- Carries two suction cups, one towards each end, under the frame of a vacuum lifting gripper.
- Datum: the bar's middle. It hangs under two rails, 40 mm wide, centred 150 mm to either side, and is held by M8 corner brackets.
- Each cup's holder grips the underside with two M8 screws, 40 mm apart along the bar. The user resets it by hand anywhere from 220 to 450 mm from the datum.
- The holder's clamp reaches 30 mm beyond the cup's axis, and a 20 mm travel stop follows it.
- Load: 250 N at each cup when one bar carries a whole 50 kg panel, acting 80 mm to one side of the bar.
- The bar swings with the frame, so mass counts.
- Indoors; 160 a year.

Stepless setting with M8 screws points to slotted profile, which needs no drilling. I take 40 × 40 mm in 6063-T6 with a slot on each side. The lower slot carries holders and stops, and the two side slots take the brackets' nuts.

The length follows from the outermost setting: 450 + 30 + 20 = 500 mm each way, so 1,000 mm.

With the cup at 450 mm the overhang is 300 mm, and the bending is 250 × 0.3 = 75 N m. The section modulus is about 5.2 cm³, so the stress is 14 MPa. The bar drops 0.8 mm at the cup, which a soft cup takes up. The cup's offset also twists the bar by 250 × 0.08 = 20 N m; that is to be tested.

The profile weighs 1.8 kg/m, about half of 40 × 40 × 3 steel tube. Each bar is sawn to length and anodised, which keeps the slots smooth for the sliding nuts.

The part in build123d (millimetres):

```python
"""Crossbar."""

from build123d import *

RAIL, RAIL_R = 40, 2
SLOT_W, SLOT_LIP, SLOT_DEPTH = 8.2, 4, 12.5
SLOT_ROOM, SLOT_SIDE, SLOT_FLOOR, SLOT_R = 20.5, 4, 11.5, 0.5
RAIL_CORE, RAIL_VOID, RAIL_VOID_PITCH = 6.8, 5.8, 30.2
BAR_L = 1000


def rail_section():
    face = RAIL / 2
    half = [(face + 1, SLOT_W / 2), (face - SLOT_LIP, SLOT_W / 2), (face - SLOT_LIP, SLOT_ROOM / 2),
            (face - SLOT_LIP - SLOT_SIDE, SLOT_ROOM / 2), (face - SLOT_DEPTH, SLOT_FLOOR / 2)]
    with BuildSketch() as sketch:
        RectangleRounded(RAIL, RAIL, RAIL_R)
        with PolarLocations(0, 4):
            Polygon(*half, *[(x, -y) for x, y in reversed(half)], align=None, mode=Mode.SUBTRACT)
        fillet([v for v in sketch.vertices() if min(abs(v.X), abs(v.Y)) < SLOT_ROOM / 2 + 1], SLOT_R)
        Circle(RAIL_CORE / 2, mode=Mode.SUBTRACT)
        with GridLocations(RAIL_VOID_PITCH, RAIL_VOID_PITCH, 2, 2):
            RectangleRounded(RAIL_VOID, RAIL_VOID, 1, mode=Mode.SUBTRACT)
    return sketch.sketch


length = BAR_L

with BuildPart() as part:
    extrude(rail_section().moved(Location((0, 0, -length / 2))), length)

result = part.part
```
